Where a robot's cable harness leaves the side of its turret, it needs a housing against spatter and knocks, with an outlet for the conduit. Positions are forward of the base's turning axis and up from the foot's underside. The turret's flat seat has M6 threads at (−61, 273), (−12, 353) and (96, 262), and the harness comes out of it through a grommet at (8, 302). The conduit's elbow sits opposite that grommet: it has an M40 × 1.5 stub 12 mm long, held from inside by a nut 6 mm thick and 46 mm across flats. The harness is 13.5 mm thick. Round the seat, the turret juts out below 228 and behind −78. The robot's lower arm swings across in front of the seat, as little as 11 mm off it, about (150, 505), from 110° behind upright to 155° ahead of it. It is 236 mm wide at that axis and tapers: 200 mm out, with the arm upright, its edges lie 64 mm behind and 95 mm ahead of its centreline. Make 1,500 a year.

The shape is a deep lid with a free outline, and 1,500 a year repay a metal mould, so it is gravity die cast in A356. The walls are 5 mm: with the 6 mm nut that makes 11 mm, which the elbow's 12 mm stub still spans. The sides have 2° of draft, and the top edge is rounded by 5 mm.

The outline, 183 by 134 mm with both upper corners cut off, takes in all three screws and leaves the nut room to turn. The cut corners keep it out of the way of the lower arm, which passes about 11 mm from it at the back end of its swing. The cover stands 63 mm off its seat. Each screw passes through a full-height boss blended into the wall, so tightening squeezes solid metal and not the shell. Heads sit in 5 mm counterbores.

Only the seat is faced. The outlet is bored to 40.5 mm, which gives the stub 0.5 mm of play.

The model, in build123d:

```python
"""Turret cover."""

import math
from collections import namedtuple
from functools import cache
from build123d import *

Holes = namedtuple("Holes", "side level spots d depth kind sink", defaults=("clear", 0))
Bore = namedtuple("Bore", "side level at d depth lead", defaults=(0,))
Pocket = namedtuple("Pocket", "side level discs depth")


def sign(side):
    return -1 if side[0] == "-" else 1


def polar(radius, angle, about=(0, 0)):
    return about[0] + radius * math.cos(math.radians(angle)), about[1] + radius * math.sin(math.radians(angle))


def rounded(corners):
    """The discs of a polygon (u, v, corner radius)."""
    discs = []
    for before, (u, v, r), after in zip(corners[-1:] + corners[:-1], corners, corners[1:] + corners[:1]):
        a, b = (Vector(p[0] - u, p[1] - v).normalized() for p in (before, after))
        sine = b.cross(a).Z
        centre = Vector(u, v) + (a + b) * (r / abs(sine))
        discs.append((centre.X, centre.Y, math.copysign(r, sine)))
    return discs


def grown(discs, by):
    return [(u, v, r + by) for u, v, r in discs]


def band(discs):
    """For each disc: where the outline meets it, the middle of its arc, and where it leaves."""
    leaves = [math.degrees(math.atan2(b[1] - a[1], b[0] - a[0]) - math.acos((a[2] - b[2]) / math.dist(a[:2], b[:2])))
              for a, b in zip(discs, discs[1:] + discs[:1])]
    arcs = []
    for (u, v, r), start, end in zip(discs, leaves[-1:] + leaves[:-1], leaves):
        wrap = (end - start) % 360 if r > 0 else -((start - end) % 360)
        arcs.append([polar(r, start + wrap * share, (u, v)) for share in (0, 0.5, 1)])
    return arcs


PITCH = {3: 0.5, 4: 0.7, 5: 0.8, 6: 1, 8: 1.25, 10: 1.5, 12: 1.75, 16: 2}  # ISO 261
TAP_DRILL = {3: 2.5, 4: 3.3, 5: 4.2, 6: 5, 8: 6.8, 10: 8.5, 12: 10.2, 16: 14}
CLEAR = {3: 3.4, 4: 4.5, 5: 5.5, 6: 6.6, 8: 9, 10: 11, 12: 13.5, 16: 18}  # ISO 273, but M16 has 17.5 there
SINK = {3: 6.5, 4: 8, 5: 10, 6: 11, 8: 15, 10: 17.5, 12: 20, 16: 26}  # counterbores
DRILL_POINT = 140
COVER_DRAFT = 2
CAST_STOCK = 2.5
FITTING_PLAY = 0.5
L_SEAT = -87
TURRET_COVER = rounded([(-75, 232, 9), (108, 232, 9), (108, 282, 12), (-14, 372, 14), (-75, 287, 12)])
TURRET_COVER_Y, TURRET_COVER_WALL = -150, 5
SPOUT_AT = (8, 302)
SPOUT_D = 40
TURRET_COVER_HOLES = Holes("-Y", TURRET_COVER_Y, ((-61, 273), (-12, 353), (96, 262)), 6, L_SEAT - TURRET_COVER_Y, sink=5)
TURRET_COVER_CUTS = [TURRET_COVER_HOLES, Bore("-Y", TURRET_COVER_Y, SPOUT_AT, SPOUT_D + FITTING_PLAY, TURRET_COVER_WALL)]
AXES = {"X": ((1, 0, 0), (0, 1, 0), (0, 0, 1)), "Y": ((0, 1, 0), (1, 0, 0), (0, 0, 1)), "Z": ((0, 0, 1), (1, 0, 0), (0, 1, 0))}
ADD = Mode.ADD
CUT = Mode.SUBTRACT
ASIDE = Mode.PRIVATE


def spot(side, level, u=0, v=0):
    normal, first, second = (Vector(a) for a in AXES[side[-1]])
    return normal * level + first * u + second * v


def on(side, level, u=0, v=0):
    """The plane that looks toward side, with its origin at a spot."""
    return Plane(spot(side, level, u, v), x_dir=AXES[side[-1]][1], z_dir=spot(side, sign(side)))


def outline(side, level, discs):
    if len(discs) == 1:
        return Wire.make_circle(discs[0][2], on(side, level, *discs[0][:2]))
    arcs, edges = [[spot(side, level, *p) for p in arc] for arc in band(discs)], []
    for arc, following in zip(arcs, arcs[1:] + arcs[:1]):
        edges += [Edge.make_three_point_arc(*arc), Edge.make_line(arc[2], following[0])]
    return Wire(edges)


def feature(solid, mode):
    if mode != ASIDE:
        add(solid, mode=mode)
    return solid


def rim(solid, axis, level):
    """The edges of a solid that lie at a level."""
    return [e for e in solid.edges() if all(abs((e @ t).dot(spot(axis, 1)) - level) < 1e-4 for t in (0, 0.5, 1))]


def slab(axis, start, end, discs, draft=0, edge=0, heel=0, mode=ADD, stock=(0, 0)):
    """An outline extruded from start to end; it narrows by the draft, and is rounded at its end (edge) and start (heel)."""
    if any(stock):  # a casting's machining stock carries the draft on
        way = math.copysign(1, end - start)
        start, end, discs = start - way * stock[0], end + way * stock[1], grown(discs, stock[0] * math.tan(math.radians(draft)))
    if draft:
        top = grown(discs, -abs(end - start) * math.tan(math.radians(draft)))
        if len(discs) == 1:
            solid = Solid.make_cone(discs[0][2], top[0][2], abs(end - start), on("+-"[end < start] + axis[-1], start, *discs[0][:2]))
        else:
            solid = Solid.make_loft([outline(axis, start, discs), outline(axis, end, top)], ruled=True)
    else:
        solid = Solid.extrude(Face(outline(axis, start, discs)), spot(axis, end - start))
    for radius, level in ((edge, end), (heel, start)):
        if radius:
            solid = solid.fillet(radius, rim(solid, axis, level))
    return feature(solid, mode)


def turned(profile, plane=Plane.XY, mode=ADD):
    """A profile of (diameter, height) revolved about the plane's normal."""
    section = Face(Wire.make_polygon([plane.from_local_coords((d / 2, 0, z)) for d, z in profile]))
    return feature(Solid.revolve(section, 360, Axis(plane.origin, plane.z_dir)), mode)


def drill_depth(holes):
    """How far the drill's full diameter goes in a blind hole."""
    return holes.depth + {"tap": 2.5 * PITCH.get(holes.d, 0), "ream": 1}.get(holes.kind, 0)


def drill_size(holes):
    if holes.kind.startswith("tap"):
        return TAP_DRILL[holes.d]
    return CLEAR[holes.d] if holes.kind == "clear" else round(holes.d - 0.2 * (holes.kind == "ream"), 1)


def drill_point(d):
    return d / 2 / math.tan(math.radians(DRILL_POINT / 2))


def hole_profile(holes):
    d, drill = holes.d, drill_size(holes)
    if holes.kind in ("tap", "ream", "blind"):
        deep = drill_depth(holes)
        steps = [(d, 0), (d, -holes.depth)] + [(drill, -holes.depth), (drill, -deep)] * (deep > holes.depth)
        return [(0, 0), *steps, (0, -deep - drill_point(drill))]
    size = drill if holes.kind == "clear" else d
    mouth = [(SINK[d], 0), (SINK[d], -holes.sink), (size, -holes.sink)] if holes.sink else [(size, 0)]
    return [(0, 0), *mouth, (size, -holes.depth), (0, -holes.depth)]


def machine(cuts):
    """Bores, pockets and holes."""
    for cut in cuts:
        if isinstance(cut, Pocket):
            slab(cut.side, cut.level, cut.level - sign(cut.side) * cut.depth, cut.discs, mode=CUT)
        elif isinstance(cut, Bore):
            mouth = [(cut.d + 2 * cut.lead, 0), (cut.d, -cut.lead)] if cut.lead else [(cut.d, 0)]
            turned([(0, 0), *mouth, (cut.d, -cut.depth), (0, -cut.depth)], on(cut.side, cut.level, *cut.at), CUT)
        else:
            add([turned(hole_profile(cut), on(cut.side, cut.level, *p), ASIDE) for p in cut.spots], mode=CUT)


def cover_shell(axis, seat, top, discs, wall, edge, spots, boss, stock):
    """A drafted cast cover with a blended boss round each screw; stock lengthens it at the seat."""
    way, blend = math.copysign(1, top - seat), 3.8
    rim_level, ceiling = seat - way * CAST_STOCK, top - way * wall
    floor = Face(outline(axis, rim_level, grown(discs, -wall - blend))) - [Face(outline(axis, rim_level, [(*at, boss / 2 + blend)])) for at in spots]
    floor = Face(floor.faces().sort_by(SortBy.AREA)[-1].outer_wire().offset_2d(blend))
    room = Solid.extrude_taper(floor if floor.normal_at().dot(spot(axis, way)) > 0 else -floor, spot(axis, ceiling - rim_level), COVER_DRAFT)
    with BuildPart() as cover:
        slab(axis, seat, top, discs, COVER_DRAFT, edge, stock=(stock, 0))
        add(room.fillet(1.6, rim(room, axis, ceiling)), mode=CUT)
    return cover.part


@cache
def turret_cover_casting(stock=0):
    return cover_shell("Y", L_SEAT, TURRET_COVER_Y, TURRET_COVER, TURRET_COVER_WALL, 5, TURRET_COVER_HOLES.spots, 16, stock)


with BuildPart() as cover:
    add(turret_cover_casting())
    machine(TURRET_COVER_CUTS)

result = cover.part
```
